Motors leave us with two open M23 connectors, and the contacts must stay clean until a machine builder plugs in his cables. We need a cover that is pushed on by hand, stays on in the carton and comes off without a tool. Two go on each motor, so 40,000 a year.

Take the barrel's axis and the face of the connector housing behind it as datum. The thread is 23 mm over its crests and the barrel projects 17.5 mm. A second, parallel barrel stands 28 mm to the side. Its housing face and its end both lie 3.5 mm further back, and it wears the same cover. No load beyond handling; storage is indoors.

It is used once and must stretch over a thread, so it is moulded in LDPE. The wall is about 1.5 mm.

A full-round grip would depend on every tenth of shrinkage. Instead the bore clears the thread by 0.12 mm at the closed end, and three tapered ribs bite into it: from nothing 12 mm off the housing face to 0.2 mm near the barrel's end. They push the skirt outward where they stand and it flattens between them, which evens out the tolerance.

The floor sits 0.3 mm beyond the barrel's end, so the skirt can reach the housing face. At the closed end a 29 mm rim gives the fingers something to pull.

Two such rims would collide at 28 mm spacing if they stood level. The rim is therefore only 3 mm long, and with the 3.5 mm offset one passes behind the other. The cap on the set-back barrel must go on first and come off last, as its rim can't pass the other's. The skirt, 26.4 mm across, clears the neighbour's rim by 0.25 mm. The mould parts under the rim, and the outside has 0.5° of draft.

The part in CadQuery (millimetres):

```python
"""Connector cap. Pushed over the M23 thread; three ribs grip it, and the skirt springs between them."""

from math import radians, tan
import cadquery as cq

BARREL_D = 23
BARREL_L = 17.5
CAP_D, CAP_L, CAP_RIM_D, CAP_RIM_L, CAP_WALL = 26.4, 20.5, 29, 3, 1.5
CAP_FLOOR = BARREL_L + 0.3
GRIP_RIBS, GRIP_OUT, GRIP_PLAY = 3, 0.5, 0.12  # ribs inside, their axes off the gripped face, and the play between them
CAP_BITE = 0.2
MOULD_DRAFT, CAP_BORE_DRAFT = 0.5, 0.8


def slope(angle):
    return tan(radians(angle))


def turned(points, blends=(), radius=1):
    """The solid that an outline of (r, z) sweeps about Z; blends: the corners that are rounded."""
    outline = cq.Sketch().polygon([*points, points[0]])
    for k in blends:
        outline = outline.vertices(cq.selectors.NearestToPointSelector((*points[k], 0))).fillet(radius).reset()
    return cq.Workplane("XZ").placeSketch(outline).revolve(360, (0, 0, 0), (0, 1, 0))


def grip_ribs(r, bite, start, full, top):
    """Ribs that rise out of the wall from z = start, and from z = full to top bite evenly into a round of radius r."""
    rib = turned([(0, start), (0.1, start), (GRIP_OUT + bite, full), (GRIP_OUT + bite, top), (0, top)]).val()
    return cq.Workplane("XY").polarArray(r + GRIP_OUT, 30, 360, GRIP_RIBS).eachpoint(lambda loc: rib.moved(loc))


lean, bore, skirt = slope(MOULD_DRAFT), BARREL_D / 2 + GRIP_PLAY, CAP_L - CAP_RIM_L
floor, rim, flare = CAP_FLOOR, CAP_RIM_D / 2, slope(CAP_BORE_DRAFT)
cap = turned([(bore + floor * flare + 0.4, 0), (CAP_D / 2 - skirt * lean / 2, 0), (CAP_D / 2 + skirt * lean / 2, skirt), (rim, skirt),
              (rim - 0.05, CAP_L - 0.4), (rim - 0.45, CAP_L), (rim - CAP_WALL, CAP_L), (rim - CAP_WALL - 0.5, floor + CAP_WALL),
              (0, floor + CAP_WALL), (0, floor), (bore, floor), (bore + (floor - 0.5) * flare, 0.5)], blends=(10,), radius=0.4)
cap = cap.union(grip_ribs(BARREL_D / 2, CAP_BITE, 2, BARREL_L - 0.6, floor + 0.3))

result = cap
```
